- Turns compressed air into the jet that drives a small ejector: 100 Nl/min at 0.6 MPa.
- Inlet side: a 12 mm socket, 9 mm deep, sealed by an O-ring of 9.5 x 1.5 mm.
- Outlet side: the cup of a mixing stage, 18 mm bore, sealed by an O-ring of 16.5 x 1 mm. Datum: the cup's rim.
- Side intakes in the cup start 7.5 mm in from the rim; suction air must reach the jet from them.
- The stage's 3.8 mm throat opens from a funnel that starts 13 mm in.
- The supply pushes the part toward the stage with 68 N.
- Neighbouring ejectors stand at 21 mm pitch.
- The parts are plugged together and pulled apart by hand; 0.5 mm of end play is wanted at the socket.
- Air is filtered but may be damp.
- 1,200 a year.

Flow fixes the throat. At 0.7 MPa absolute, choked air passes about 77 Nl/min per mm², so a 1.3 mm hole with 1.33 mm² gives 102 Nl/min. A short 60° cone opens it to 2 mm at the tip.

The part is round throughout, and brass C360 cuts cleanly at so small a bore and doesn't rust. It is turned from bar in two chuckings.

A 20 mm flange, 2.5 mm thick, takes the 68 N on the cup's rim and leaves 1 mm between neighbours. On the inlet side, an 11.9 mm spigot 8.5 mm long leaves the 0.5 mm end play. On the outlet side, a 17.95 mm spigot centres the jet and is 5 mm long, so it ends before the intakes.

From there a 6 mm long nose tapers to 3.2 mm. It leaves room for the suction air around it and puts the tip 2 mm before the funnel. The O-ring grooves squeeze the cords by 17% and 25%.

The part in CadQuery (millimetres):

```python
"""Drive nozzle. z runs toward the jet from the flange's inlet face; the cup's rim lies at z = 2.5."""

import math
import cadquery as cq

DRILL_POINT = 118
LEAD_IN = 0.5
AIR_SOCKET_D = 12
AIR_SOCKET_DEPTH = 9
SEAL_PLAY, END_PLAY = 0.1, 0.5  # of a spigot with an O-ring in its socket
GROOVE_W = 2
GROOVE_LAND = 1.5
AIR_RING_D = 9.5
CARTRIDGE_D = 20
CUP_D = 18
JOINT_PLAY, JOINT_L, JOINT_LEAD = 0.05, 5, 0.3
STAGE_RING_D = 16.5
STAGE_GROOVE_W = 1.5
NOSE_L, NOSE_LAND = 6, 0.6
FUNNEL_ANGLE = 60
JET_D, JET_MOUTH_D, JET_BORE_D, JET_BORE_Z = 1.3, 2, 5, 5.5  # 100 Nl/min at 0.6 MPa
JET_FLANGE_T, JET_NOSE_D = 2.5, 6
AIR_SPIGOT_L = AIR_SOCKET_DEPTH - END_PLAY
GROOVE_Z = GROOVE_LAND + GROOVE_W / 2  # from the end of a spigot
STAGE_GROOVE_Z = JOINT_L - GROOVE_LAND - STAGE_GROOVE_W / 2  # from the flange's outlet face
POINT = 0.5 / math.tan(math.radians(DRILL_POINT / 2))  # a drill's point, per mm of diameter


def funnel_depth(flare):
    return flare / 2 / math.tan(math.radians(FUNNEL_ANGLE / 2))


def ring_groove(d, z, width=GROOVE_W):
    """An O-ring's groove, down to diameter d, with its middle at z."""
    return (
        cq.Workplane("XY", origin=(0, 0, z))
        .circle(CARTRIDGE_D)
        .circle(d / 2)
        .extrude(width / 2, both=True)
    )


def air_spigot():
    """Radius and z of the end that goes into the inlet socket, up to its shoulder at z = 0."""
    r = (AIR_SOCKET_D - SEAL_PLAY) / 2
    return [(r - LEAD_IN, -AIR_SPIGOT_L), (r, LEAD_IN - AIR_SPIGOT_L), (r, 0)]


def cup_spigot(z):
    """Likewise the spigot that plugs into the next stage's cup."""
    r = (CUP_D - JOINT_PLAY) / 2
    return [(CARTRIDGE_D / 2, z), (r, z), (r, z + JOINT_L - JOINT_LEAD), (r - JOINT_LEAD, z + JOINT_L)]


face, tip = JET_FLANGE_T + JOINT_L, JET_FLANGE_T + JOINT_L + NOSE_L
profile = [
    (JET_BORE_D / 2, -AIR_SPIGOT_L),
    *air_spigot(),
    (CARTRIDGE_D / 2, 0),
    *cup_spigot(JET_FLANGE_T),
    (JET_NOSE_D / 2, face),
    (JET_MOUTH_D / 2 + NOSE_LAND, tip),
    (JET_MOUTH_D / 2, tip),
    (JET_D / 2, tip - funnel_depth(JET_MOUTH_D - JET_D)),
    (JET_D / 2, JET_BORE_Z + POINT * (JET_BORE_D - JET_D)),
    (JET_BORE_D / 2, JET_BORE_Z),
]

result = (
    cq.Workplane("XZ")
    .polyline(profile)
    .close()
    .revolve(360, (0, 0, 0), (0, 1, 0))
    .cut(ring_groove(AIR_RING_D, GROOVE_Z - AIR_SPIGOT_L))
    .cut(ring_groove(STAGE_RING_D, JET_FLANGE_T + STAGE_GROOVE_Z, STAGE_GROOVE_W))
)
```
